The camera's neck ends in a ball that must stay where a hand sets it. This part presses a rubber ring against the ball from below. Datum: ball's middle, z up, mm.
- Ball: diameter 10.
- O-ring: 5 bore, 2 cord; to be squeezed 0.25 against the ball.
- Mounting: two bosses, 3.8 across, faces at z -5.56, at y ±8. They take 1.7 x 6 tapping screws with heads 3.2 mm across and 1.4 high, in pilot holes 5 deep.
- Surroundings: a window 12.4 along x and 21.2 along y; a deck at z -9.8 that the screw heads mustn't reach; on the deck two rubber pads, 6 along x and 3 along y, with their middles at x -1.4, y ±10.8. Their tops are at z -7.1, until the plate round the window squeezes them to -7.6.
- The ring should slip at roughly 0.08 N m, so that a push on the camera turns the ball and spares the servo.
- Indoors, 6,000 a year.

The squeeze follows from one height. With 0.25 mm taken up, the ring's cord sits 5.75 mm from the ball's middle, so its centre plane is √(5.75² − 3.5²) = 4.56 mm below. The ring's seat is 1 mm lower, at z -5.56, level with the boss faces. One flat top face therefore serves as ring seat and mounting face, and no step between them adds error.

A rim 1.5 mm high, 9 mm inside and 11.4 mm outside, keeps the ring from spreading. It passes the bosses with 0.4 mm to spare.

Two tapered ends carry the screws. The plate is 2 mm thick, which leaves 4 mm of each screw in its boss, and the heads stop 0.8 mm above the deck. They don't clear rubber pads 3 mm wide, though: the heads reach y ±9.6, 0.3 mm past such pads' inner edges, and the plate's ends, at y ±10.1, press on them too. The bosses fix the screws' places, so it is the pads that have to give way. The deck's designer is asked to narrow them to 2 mm, with their middles at y ±11.3, and this part mustn't be made before that is done. Their inner edges are then at y ±10.3, 0.7 mm clear of the heads and 0.2 mm clear of the plate's ends; the plate round the window, which begins at y ±10.6, loses no support by it.

ABS, moulded in two plain halves parted at the underside. The slip torque is an estimate to be tested.

The part in OpenSCAD (millimetres):

```openscad
/* Ball cap. The origin is the middle of its underside, 7.56 below the ball's middle; z is up. */

$fn = 96;
eps = 0.01;

LEAD_IN = 0.3;
CLEAR = 2;  // hole for a 1.7 screw
RING_BORE = 5;
RING_CORD = 2;
CAP_D = 11.4;
CAP_T = 2;
CAP_RIM_H = 1.5;
CAP_SCREW_Y = 8;
CAP_END_R = 2.1;

/* A rounded outline that tapers along +x, from root_r at the origin to tip_r at reach. */
module teardrop(root_r, tip_r, reach) {
    hull() {
        circle(root_r);
        translate([reach, 0]) circle(tip_r);
    }
}

/* Lead-in chamfer for a hole that begins at the origin and runs along +z. */
module mouth(d) {
    translate([0, 0, -eps])
        cylinder(r1 = d / 2 + LEAD_IN + eps, r2 = d / 2 - LEAD_IN, h = 2 * LEAD_IN + eps);
}

difference() {
    union() {
        linear_extrude(CAP_T)
            for (angle = [90, 270])
                rotate(angle) teardrop(CAP_D / 2, CAP_END_R, CAP_SCREW_Y);
        // Rim round the O-ring
        cylinder(d = CAP_D, h = CAP_T + CAP_RIM_H);
    }
    translate([0, 0, CAP_T])
        cylinder(r = RING_BORE / 2 + RING_CORD, h = CAP_RIM_H + eps);
    translate([0, 0, CAP_T + CAP_RIM_H])
        mirror([0, 0, 1]) mouth(RING_BORE + 2 * RING_CORD);
    for (y = [CAP_SCREW_Y, -CAP_SCREW_Y])
        translate([0, y, -eps]) cylinder(d = CLEAR, h = CAP_T + 2 * eps);
}
```
